- Job: the front contact beam of an indoor cart robot. It passes pushes and footsteps to two sliding rods.
- Datum: the beam's middle, at the height of the rod axes.
- Rods: 150 mm to each side, meeting the beam's back squarely. Each is 18 mm in diameter and ends in a 12.8 mm pilot, 2.5 mm long, and an M10 stud.
- Each stud screws into a loose steel block, 30 long × 12 deep × 32 high, which this part must keep from turning.
- End pieces: they start 226 mm from the middle. Each has a tenon of 13.7 × 33.7 mm, 45 mm long, that is glued into this part.
- Load: 800 N down on an end piece, up to 323 mm from the middle.
- A laser beam passes 27 mm below the rod axes and must stay free.
- Dry indoor use; 20 a year.

The beam has to bridge two rods, hold a block behind each and take a tenon at both ends. A rectangular tube does all three, and sawn 6063-T6 stock needs no tooling.

I choose 20 × 40 mm with a 3 mm wall, standing upright. The inside is 14 × 34 mm: the tenons fit with 0.15 mm a side, and the blocks slide in from the ends but can't turn. The lower edge is 20 mm below the rod axes, which leaves 7 mm to the laser beam.

A foot at 323 mm acts 173 mm outside the near rod. 800 × 173 / 2950 mm³ gives 47 MPa, which is low for this alloy.

Only the back wall is drilled, 13 mm at each rod. The pilot centres there. Being 2.5 mm long in a 3 mm wall, it lets the rod's shoulder clamp the wall against the block. The front stays unbroken. The metal is left bare, which is enough in dry rooms.

CAD program (FreeCAD, mm):

```python
"""Bumper bar. The origin is at one end, on the tube's centre line, 226 mm from the beam's middle; the back is +y and z is up."""

import FreeCAD as App
import Part
from FreeCAD import Vector

BUMPER_D = 20
BUMPER_H = 40
BUMPER_BAR_L = 452
ROD_X = 150
ROD_HOLE = 13
TUBE_R = 2
WALL = 3
SIDES = (-1, 1)


def sawn(w, h, wall, length):
    """A rectangular tube along x from 0."""
    outer = Part.makeBox(length, w, h, Vector(0, -w / 2, -h / 2))
    corners = [e for e in outer.Edges if abs(e.CenterOfMass.x - length / 2) < 0.001]
    outer = outer.makeFillet(TUBE_R, corners)
    inner = Part.makeBox(length + 2, w - 2 * wall, h - 2 * wall, Vector(-1, wall - w / 2, wall - h / 2))
    return outer.cut(inner)


bar = sawn(BUMPER_D, BUMPER_H, WALL, BUMPER_BAR_L)

# rod holes, through the back wall only
for s in SIDES:
    x = BUMPER_BAR_L / 2 + s * ROD_X
    bar = bar.cut(Part.makeCylinder(ROD_HOLE / 2, BUMPER_D, Vector(x, 0, 0), Vector(0, 1, 0)))

result = bar
Part.show(result)
```
